Design the case that joins a robot's last motor, brake and reducer to its cutting head. Datum: the reducer's seat, z toward the nozzle.

- Reducer: body 64, down to z = -28.5; flange 80, twelve M3 on a 74 circle from 15°.
- Cutting head: a 68 bore, open from z = -37 down to -84, with the same twelve threads in its face at z = -37.
- Stator: 60 across, z = -50 to -40. An insulating cup of the same diameter lies behind it, to z = -57.
- Brake: 56 across, z = -69.5 to -57.5, three M3 on a 49 circle from 60°. Its lead hole is at radius 25.5, 120°.
- Encoder reader: on the back at z = -73.5, M3 at (27, ±8).
- Earth: a ring terminal 6 across, on the back under an M3 screw at radius 26, 155°. It earths the case, and through it the head; the winding runs on 400 V.
- A 33 shaft turns through everything.

The joint's peak torque is 34 N m. The winding's heat must get out. Thirty a year.

All the neighbours are round and share one axis, so this is a turned part, and one chucking can keep their seats in line. Aluminium 6061-T6 carries the winding's heat into the head; it is anodised. The film insulates, so anodised all over the case would leave itself and the head without a sure earth. So three places are masked before anodising and stay bare: the earth thread, a patch 8 mm across round it for the 6 mm terminal, and the collar's rear face, which meets the head. The head is plain aluminium, so that joint is metal to metal.

The front is an 84 mm collar, 37 mm long, that fills the distance between reducer and head. Twelve 3.4 mm holes run through it, so the reducer's long screws clamp all three pieces together. Each hole has 3.3 mm of metal on either side.

Behind the collar the barrel measures 67.96 mm and slides into the head's bore. Inside, the steps follow the parts: 64 for the reducer, 60 for stator and cup, 57 round the brake. The shoulder at z = -57 stops the cup, and the cup sets the stator's depth. The 4 mm back carries the brake's screws and the reader's threads, an earth thread and a hole for the leads. Its 36 mm opening clears the shaft by 1.5 mm all round.

The model, in FreeCAD:

```python
"""Nozzle motor housing."""

import math
import FreeCAD as App
import Part
from FreeCAD import Vector

CLEAR_M3 = 3.4
LEAD_IN = 0.5  # chamfer at the mouth of a seat and the end of a spigot
PLAY = 0.04  # of a spigot in its seat, off the spigot
UP, DOWN = Vector(0, 0, 1), Vector(0, 0, -1)


def polar(radius, angle, z=0):
    turn = math.radians(angle)
    return Vector(radius * math.cos(turn), radius * math.sin(turn), z)


def ring(circle, count, z=0, start=0):
    """Places spaced evenly on a bolt circle."""
    return [polar(circle / 2, start + 360 * k / count, z) for k in range(count)]


def drilled(places, d, depth, way):
    return [Part.makeCylinder(d / 2, depth, place, way) for place in places]


def broken(points, size=LEAD_IN):
    """A half section, drawn anticlockwise, with its square outside corners chamfered."""
    out = []
    for before, here, after in zip(points[-1:] + points[:-1], points, points[1:] + points[:1]):
        into, away = (here - before).normalize(), (after - here).normalize()
        if into.cross(away).y < -0.99:
            out += [here - into * size, here + away * size]
        else:
            out.append(here)
    return out


# reducer
reducer_circle, reducer_count = 74, 12
reducer_body, reducer_depth = 64, 28.5

# drive
collar, collar_length = 84, 37
barrel_d, stator = 68, 60
brake, brake_z, brake_circle = 56, (-69.5, -57.5), 49
wall, wall_bore = -73.5, 36
code = 42

BRAKE_TURN, LEAD_TURN = 60, 120  # the brake's first screw and the way of the leads, from the encoder's reader

floor = brake_z[0]
liner_seat = brake_z[1] + 0.5
thick = floor - wall
barrel, bore, back = (barrel_d - PLAY) / 2, wall_bore / 2, brake / 2 + 0.5

housing_profile = broken([Vector(x, 0, z) for x, z in [
    (bore, wall), (barrel, wall), (barrel, -collar_length), (collar / 2, -collar_length), (collar / 2, 0),
    (reducer_body / 2, 0), (reducer_body / 2, -reducer_depth - 1), (stator / 2, -reducer_depth - 1), (stator / 2, liner_seat),
    (back, liner_seat), (back, floor), (bore, floor)]])

flange_screws = ring(reducer_circle, reducer_count, start=180 / reducer_count)
brake_screws = ring(brake_circle, 3, wall, start=BRAKE_TURN)
reader_screws = [Vector(code / 2 + 6, side * 8, wall) for side in (1, -1)]
housing_earth = polar(brake / 2 - 2, LEAD_TURN + 35, wall)  # the earth screw on the housing's back
lead_way = polar(brake / 2 - 2.5, LEAD_TURN, wall)

housing_holes = (drilled(flange_screws, CLEAR_M3, collar_length, DOWN)
                 + drilled(brake_screws, CLEAR_M3, thick, UP)
                 + drilled(reader_screws + [housing_earth], 3, thick, UP)  # tapped M3
                 + drilled([lead_way], 5, thick, UP))

section = Part.Face(Part.makePolygon(housing_profile + housing_profile[:1]))
housing = section.revolve(Vector(0, 0, 0), Vector(0, 0, 1), 360)
housing = housing.cut(housing_holes)

result = housing  # anodised, but masked in the earth thread, 8 across round it, and on the collar's rear face: the earth needs bare metal
Part.show(result)
```
